In a prosthetic finger with three bones, one link makes the last joint follow the middle one. I need that link, 200 a year.

Datum is the middle joint with the finger straight, x to the tip, z to the back. The link joins a 2 mm pin in the first bone at (3.1, 2.6) to a 2 mm pin in the tip at (29.1, -5.8). The middle joint turns on a 3.46 mm barrel at the datum. As it bends by 95°, the first pin travels round the barrel from 40° to 135° above x, seen from the middle bone, and the link must never touch the barrel. Under the last joint, at x = 29, metal reaches down to z = -2.9. Spring turns on both sides leave a gap 2.1 mm wide.

With 68 kg on the fingertip it pulls up to 4,150 N. It gets wet.

The 2.1 mm gap makes this a 2 mm plate, so I laser-cut it from maraging steel 350 sheet, drill the eyes 2.05 mm and age it to a yield of 2,300 MPa. The outer edges are rounded by 0.4 mm.

The eyes are 27.3 mm apart. At full bend the line between them passes only 2.2 mm from the barrel's centre. A straight bar 2.8 mm wide would run about 1 mm into the barrel. The link therefore arches over it, with a notch of 1.95 mm radius that leaves 0.2 mm of air. Elsewhere the arch is filled down to below the line of pull, because a bare arch would bend open under load.

The weakest place is the 4.2 mm of metal above the notch, where the pull passes 1.8 mm off centre: 4,150 / 8.3 + 7,600 / 5.8 = 1,800 MPa. Stainless 420 at 50 HRC yields at 1,350, which is about 50 kg at the fingertip, so it would miss the 68 kg. Maraging steel 350 holds 68 x 2,300 / 1,800 = 87 kg in the same shape. That steel rusts, so it gets 0.01 mm of electroless nickel, which coats the eyes evenly, and is baked straight after, as hydrogen from the bath could crack it. This leaves the eyes 2.03 mm wide for the 2 mm pins, and the plate 2.02 mm thick in its 2.1 mm gap. The pins can wear through the nickel in the eyes, so these must be kept oiled. The tip's eye has 2.25 mm radius and passes under the last joint with 0.6 mm to spare.

CAD program (CadQuery, mm):

```python
"""Second link 105. Flat, as it lies in the straight finger, about its first eye. The arch is filled to below the line of pull, but for the barrel's room."""

import math
import cadquery as cq

SIZE_105 = {"first": 48, "middle": 28.5}
POSITIONS, STEP, TRIP = 11, 6.5, 5  # the finger's first joint locks at eleven positions, 6.5° apart, and 5° more trip its release
TRAVEL = (POSITIONS - 1) * STEP + TRIP
CUT_PLAY = 0.2  # round the edges of laser-cut pieces
TRACK_EYE, FIRST_EYE = (12.1, 21), (4.1, 40)
MIDDLE_EYE, TIP_EYE = (9.3, -51), (5.8, -84)
LINK_T = 2  # maraging steel 350, drawn before its 0.01 of nickel
ARCH_W = 2.8
DRUM_EYE_R = 2
TIP_EYE_R = 2.25
EYE_FILLET = 1.5
LINK_EDGE = 0.4
LINK_CROWN, ARCH_BEND, ARCH_RISE, ARCH_END = 6 + 4.8j, 4.5, 0.5j, 17  # the second link arches over the middle pivot
PIN_D = 2
EYE_PLAY = 0.05  # the links' eyes are drilled, with play for hardening and plating
BORE = 3.5


def polar(radius, angle):
    return radius * complex(math.cos(math.radians(angle)), math.sin(math.radians(angle)))


def bearing(point):
    return math.degrees(math.atan2(point.imag, point.real))


def xz(point):
    return point.real, point.imag


def link_span(length, anchor, eye):
    return length + polar(*eye) - polar(*anchor)


def folded(length, anchor, eye, bend):
    """How far a link folds the next joint when this one is bent."""
    reach, link = length - polar(anchor[0], anchor[1] + bend), abs(link_span(length, anchor, eye))
    return eye[1] - bearing(reach) + math.degrees(math.acos((link ** 2 - abs(reach) ** 2 - eye[0] ** 2) / (2 * abs(reach) * eye[0])))


def bends(size, knuckle):
    middle = folded(size["first"], TRACK_EYE, MIDDLE_EYE, knuckle)
    return middle, folded(size["middle"], FIRST_EYE, TIP_EYE, middle)


def upper_corner(before, corner, after):
    """The corner of the arch's upper side, half its width off the middle line."""
    a, b = polar(1, bearing(corner - before)), polar(1, bearing(after - corner))
    return corner + ARCH_W / 2 * 1j * (a + b) / (1 + (a * b.conjugate()).real)


def upright(point):
    """Selects the upright edge at a point of the side view."""
    return cq.selectors.NearestToPointSelector((*xz(point), LINK_T / 2))


size = SIZE_105

start, span = polar(*FIRST_EYE), link_span(size["middle"], FIRST_EYE, TIP_EYE)
crown, (middle, tip) = LINK_CROWN - start, bends(size, TRAVEL)
belly, foot = polar(ARCH_W / 2, bearing(span) - 90), polar(ARCH_END, bearing(span))
barrel = -start * polar(1, middle) * span / link_span(size["middle"], (FIRST_EYE[0], FIRST_EYE[1] + middle), (TIP_EYE[0], TIP_EYE[1] - tip))

rise_top = ARCH_RISE + polar(ARCH_W / 2, bearing(crown - ARCH_RISE) + 90)
crown_top = upper_corner(ARCH_RISE, crown, foot)
foot_top = upper_corner(crown, foot, span)

link = (
    cq.Workplane("XY")
    .polyline([xz(p) for p in (rise_top, crown_top, foot_top, span - belly, span + belly, belly)])
    .close()
    .extrude(LINK_T)
    .edges(upright(crown_top))
    .fillet(ARCH_BEND + ARCH_W / 2)
    .edges(upright(foot_top))
    .fillet(ARCH_BEND - ARCH_W / 2)
)
link = link.cut(cq.Workplane("XY").center(*xz(barrel)).circle(BORE / 2 + CUT_PLAY).extrude(LINK_T))
for centre, radius in ((0, DRUM_EYE_R), (span, TIP_EYE_R)):
    link = link.union(cq.Workplane("XY").center(*xz(centre)).circle(radius).extrude(LINK_T))

link = (
    link.edges("|Z")
    .filter(lambda e: e.Center().x < span.real and abs(abs(complex(e.Center().x, e.Center().y) - span) - TIP_EYE_R) < 0.01)
    .fillet(EYE_FILLET)
)
link = link.faces("<Z or >Z").edges().fillet(LINK_EDGE)

pins = cq.Workplane("XY").pushPoints([(0, 0), xz(span)]).circle((PIN_D + EYE_PLAY) / 2).extrude(LINK_T)
result = link.cut(pins)
```
